- Backbone of a 1.4 kg caged drone; one each, 30 a year.
- Datum: drone's centre; y forward.
- Motors below at (±80, ±80), 25 across, four M3 on a 16 circle. The holes form a square along the cage strut's line, which runs outward at 13° to x (forward) in front and 39° (backward) behind. Thrust: 7.5 N each.
- Hull above: 68 wide, y −63 to 84; M3 at x ±29, y −54, −11, 11, 60. Its nose and mast are 49 wide, to y 103.
- Flight boards: M3, 30.5 square about y −24; a capacitor hangs below them. Power board: M3, 38 × 48 about y 52.
- Battery socket: 22 × 11 at y 11, M3 32 apart.
- Rangefinder: M2 20 apart at y 48; its lead rises at y 66.
- Cooling air passes down at y 92. Motor wires pass down beside each motor.
- Live solder joints lie close above; antennas stand nearby.

Live joints and antennas call for a plate that neither conducts nor blocks radio. I use 4 mm phenolic laminate, drilled and routed flat with a 3 mm cutter, which suits 30 a year.

Four arms taper from 24 to 17 mm and end in 25 mm pads over the motors. Each has a 20 × 6 slot for the motor's wires and a 20 × 8 slot nearer the body. Beside the inner slot 13.8 mm of width is left. There 7.5 N on a 57 mm lever gives 428 / 36.8 = 12 MPa, far below the laminate's strength. Stiffness is the weaker side: the tip moves about 1 mm at full thrust.

The body follows the hull's outline. It has a 22.2 × 11.2 opening for the battery socket, 20 × 18 windows for the capacitor and the rangefinder's lead, and a 28 × 12 window for cooling air. The inner corners where the arms meet the body are rounded.

The model, in CadQuery:

```python
"""Main plate. z counts up from its underside, which lies 24 above the drone's centre."""

import cadquery as cq
from math import atan, cos, radians, sin, sqrt

SIDES = (1, -1)
CORNERS = ((1, 1), (-1, 1), (-1, -1), (1, -1))
QUARTERS = (0, 90, 180, 270)
CLEAR = {2: 2.4, 3: 3.4, 4: 4.5, 5: 5.5, 6: 6.6, 8: 9}  # clearance holes
CAGE_R = 210  # a flat wall stays 10 from the blades, and 4 when it is met at 0.8 m/s
PLATE_T = 4
BODY_HALF, BODY_REAR, BODY_FRONT, BODY_R = 34, -63, 84, 6
BOLT_X, BOLT_ROWS = 29, (-54, -11, 11, 60)
MOTOR_XY = 80
MOTOR_REACH = MOTOR_XY * sqrt(2)
ARM_ROOT = 24
ARM_TIP = 17
WIRE_SLOT = (90, 20, 6)  # along the arm, length, width
FOOT_D = 25
MOTOR_CIRCLE = 16
SOCKET_Y = 11
SOCKET_SIZE = (22, 11)
SOCKET_PITCH = 32
STACK_Y = -24
STACK_PITCH = 30.5
POWER_Y = 52
POWER_HOLES = (38, 48)
RANGER_Y = 48
RANGER_PITCH = 20
RANGER_WINDOW_Y = 68
NOSE_HALF = 22
UPRIGHT_T = 2.5
MID_LAMP_Y = 103
AIR_WINDOW_Y, AIR_WINDOW = 92, (28, 12)  # the front rotors draw air down through the nose, where it cools the fins of a lamp


def grid(across, along, x=0, y=0):
    """The corners of a screw pattern; two if one side is 0."""
    return list(dict.fromkeys((x + i * across / 2, y + j * along / 2) for i, j in CORNERS))


def polar(radius, angle):
    return radius * cos(radians(angle)), radius * sin(radians(angle))


TILT = atan(0.5)
ICOSA = [
    cq.Vector(0, 0, 1),
    *(cq.Vector(*polar(cos(TILT), 90 + 36 * k), sin(TILT) * (-1) ** k) for k in range(10)),
    cq.Vector(0, 0, -1),
]
EDGES = [(a, b) for a in ICOSA for b in ICOSA if 0.4 < a.dot(b) < 0.9]
SPOT = [(a * 2 + b).normalized() * CAGE_R for a, b in EDGES]
STRUT_Z = min(p.z for p in SPOT if p.z > 0)
MOTORS = [cq.Vector(i * MOTOR_XY, j * MOTOR_XY, STRUT_Z) for i, j in CORNERS]
STRUT_NODES = [min(SPOT, key=lambda p: (p - cq.Vector(*polar(CAGE_R, a), STRUT_Z)).Length) for a in (30, 150, 222, 318)]
STRUT_WAYS = [(p - m).normalized() for p, m in zip(STRUT_NODES, MOTORS)]
FOOT_PLACES = [cq.Plane((m.x, m.y, 0), way, (0, 0, 1)) for m, way in zip(MOTORS, STRUT_WAYS)]
MOTOR_HOLES = [polar(MOTOR_CIRCLE / 2, 45 + a) for a in QUARTERS]
BOLTS = [(i * BOLT_X, y) for y in BOLT_ROWS for i in SIDES]
STACK_HOLES = grid(STACK_PITCH, STACK_PITCH, y=STACK_Y)
POWER_SCREWS = grid(*POWER_HOLES, y=POWER_Y)
SOCKET_SCREWS = grid(SOCKET_PITCH, 0, y=SOCKET_Y)


def rounded_block(width, length, radius, y):
    """A block as thick as the plate, with rounded corners, centred on (0, y)."""
    return cq.Workplane("XY").center(0, y).rect(width, length).extrude(PLATE_T).edges("|Z").fillet(radius)


def arm(angle, start=30):
    """A tapered arm, from inside the body to the motor's axis."""
    root, tip = ARM_ROOT / 2, ARM_TIP / 2
    return (
        cq.Workplane("XY")
        .polyline([(start, -root), (MOTOR_REACH, -tip), (MOTOR_REACH, tip), (start, root)])
        .close()
        .extrude(PLATE_T)
        .rotate((0, 0, 0), (0, 0, 1), angle)
    )


def at_arm_root(edge):
    p = edge.Center()
    return abs(abs(p.x) - BODY_HALF) < 0.1 and BODY_REAR + BODY_R + 1 < p.y < MOTOR_XY - 15


def at_nose_root(edge):
    p = edge.Center()
    return abs(p.y - BODY_FRONT) < 0.01 and abs(p.x) < NOSE_HALF + UPRIGHT_T + 0.1


motor_points = [(m.x, m.y) for m in MOTORS]

plate = rounded_block(2 * BODY_HALF, BODY_FRONT - BODY_REAR, BODY_R, (BODY_FRONT + BODY_REAR) / 2)
for a in QUARTERS:
    plate = plate.union(arm(45 + a))
plate = (
    plate.union(cq.Workplane("XY").pushPoints(motor_points).circle(FOOT_D / 2).extrude(PLATE_T))
    .union(rounded_block(2 * (NOSE_HALF + UPRIGHT_T), 2 * (MID_LAMP_Y - BODY_FRONT), 4, BODY_FRONT))
)
plate = plate.edges("|Z").filter(at_arm_root).fillet(3)
plate = plate.edges("|Z").filter(at_nose_root).fillet(2)

plate = (
    plate.cut(rounded_block(SOCKET_SIZE[0] + 0.2, SOCKET_SIZE[1] + 0.2, 2.1, SOCKET_Y))
    .cut(rounded_block(20, 18, 4, STACK_Y))
    .cut(rounded_block(20, 18, 4, RANGER_WINDOW_Y))
    .cut(rounded_block(*AIR_WINDOW, 4, AIR_WINDOW_Y))
)

motor_holes = [place.toWorldCoords(hole) for place in FOOT_PLACES for hole in MOTOR_HOLES]
plate = (
    plate.faces(">Z")
    .workplane(origin=(0, 0, PLATE_T))
    .polarArray(WIRE_SLOT[0], 45, 360, 4)
    .slot2D(*WIRE_SLOT[1:])
    .cutThruAll()
    .polarArray(62, 45, 360, 4)
    .slot2D(20, 8)
    .cutThruAll()
    .pushPoints([*BOLTS, *STACK_HOLES, *POWER_SCREWS, *SOCKET_SCREWS, *[(p.x, p.y) for p in motor_holes]])
    .hole(CLEAR[3])
    .pushPoints(motor_points)
    .hole(6)
    .pushPoints(grid(RANGER_PITCH, 0, y=RANGER_Y))
    .hole(CLEAR[2])
)

result = plate
```
